We need the round centrepiece on top of a small floor-cleaning robot. It frames a decorative metal disc and fills the round opening where two top panels meet.

Take the middle of the opening as datum, with z = 0 on the deck beneath.
- The deck is 1.6 mm thick and has two 2.6 mm holes at y = ±14. There is free room under it.
- The panels' top is at z = 3.5 and their opening is 52 mm across. Leave an even, narrow gap.
- The disc is 42.5 mm across and 0.5 mm thick, with a key 2 mm wide that stands out 1 mm at the rear. It is glued in and should lie flush.
- The centrepiece may stand up to 4 mm above the panels.

It sees only hands and dust indoors, but it must not rattle or come off in the post. We build 200,000 a year.

The piece is a shallow cap that stands on the deck, moulded in ABS. Its outside is 51 mm across, which leaves 0.5 mm all round in the 52 mm opening. The top is at z = 6, or 2.5 mm above the panels, and its outer edge slopes and is rounded so that hands slide over it.

The disc lies in a recess 0.5 mm deep and 0.2 mm larger all round, with a matching notch for the key, so it goes in only one way round. Under the recess I keep 1.4 mm of plastic. The skirt is 1.6 mm thick at its foot, and the inside is hollow, which avoids a thick disc that would sink as it cools.

Two 2.4 mm pegs pass through the deck's holes. They are moulded plain and then melted into heads 4.4 mm across under the deck. That needs no screws, leaves nothing to see on top and cannot shake loose. Everything draws straight up and down, so the mould needs no side action.

The model, in build123d:

```python
"""Bezel. The deck's top, z = 0 in the brief, is at z = 54 here; x points forward, so the key is at -x."""

import math
from build123d import *

DRAFT, FINE_DRAFT = 1, 0.6
WALL, PART_WALL = 1.6, 1.4  # large mouldings; small ones
LEAD_IN = 0.3
DECK_Z = 54
PANEL_Z = 57.5
DECK_UNDER = DECK_Z - WALL
BEZEL_R, BEZEL_Z, DISC_D, DISC_T, KEY_W, KEY_L = 25.5, 60, 42.5, 0.5, 2, 1
PEG_D, STAKE_D, STAKE_H = 2.4, 4.4, 0.9  # heat stakes
BEZEL_PEGS = [(0, 14), (0, -14)]


def lean(height, angle=DRAFT):
    """How far a drafted wall leans over its height."""
    return abs(height) * math.tan(math.radians(angle))


def turn(profile, at=(0, 0), mode=Mode.ADD):
    """Revolves (radius, z) points about the upright through at."""
    with BuildSketch(Plane(origin=(*at, 0), x_dir=(1, 0, 0), z_dir=(0, -1, 0))) as section:
        Polygon(*profile, align=None)
    return revolve(section.sketch, Axis((*at, 0), (0, 0, 1)), mode=mode)


def prism(outline, wide_z, narrow_z, draft=DRAFT, mode=Mode.ADD):
    """Extrudes an outline from wide_z to narrow_z, up or down, narrowing by the draft."""
    way = Vector(0, 0, narrow_z - wide_z)
    solids = [Solid.extrude(Pos(0, 0, wide_z) * face, way) for face in outline.faces()]
    if draft:
        neutral = Plane((0, 0, wide_z), z_dir=way)
        solids = [solid.draft(solid.faces() - solid.faces().filter_by(Axis.Z), neutral, draft) for solid in solids]
    return add(solids, mode=mode)


def stake(at, d, root_z, head_z, staked):
    """A peg with its melted head, or as moulded, with the same volume."""
    way = math.copysign(1, head_z - root_z)
    r, tip = STAKE_D / 2, STAKE_D / 2 - 0.7
    long = STAKE_H * (r * r + r * tip + tip * tip) / 3 / (d / 2) ** 2
    end = [(d / 2, head_z), (r, head_z), (tip, head_z + way * STAKE_H), (0, head_z + way * STAKE_H)]
    plain = [(d / 2 - lean(long - 0.2, FINE_DRAFT), head_z + way * (long - 0.2)), (d / 2 - LEAD_IN, head_z + way * (long + 0.1)), (0, head_z + way * (long + 0.1))]
    turn([(0, root_z), (d / 2 + lean(head_z - root_z, FINE_DRAFT), root_z), *(end if staked else plain)], at)


def disc_outline(grow=0.0):
    with BuildSketch() as outline:
        Circle(DISC_D / 2 + grow)
        with Locations((-DISC_D / 2, 0)):
            RectangleRounded(2 * (KEY_L + grow), KEY_W + 2 * grow, 0.5)
    return outline.sketch


staked = True  # as fitted, with melted heads; False gives the piece as moulded, for the mould

under = BEZEL_Z - DISC_T - PART_WALL
with BuildPart() as bezel:
    turn([(BEZEL_R - 1.6, DECK_Z), (BEZEL_R, DECK_Z), (BEZEL_R - 0.1, PANEL_Z + 0.4), (BEZEL_R - 1.5, BEZEL_Z), (0, BEZEL_Z), (0, under), (BEZEL_R - 2.6, under), (BEZEL_R - 1.7, under - 1)])
    fillet(bezel.edges().filter_by(GeomType.CIRCLE).group_by(Axis.Z)[-1], 1)
    prism(disc_outline(0.2), BEZEL_Z, BEZEL_Z - DISC_T, 0, Mode.SUBTRACT)
    for at in BEZEL_PEGS:
        stake(at, PEG_D, under, DECK_UNDER, staked)

result = bezel.part
```
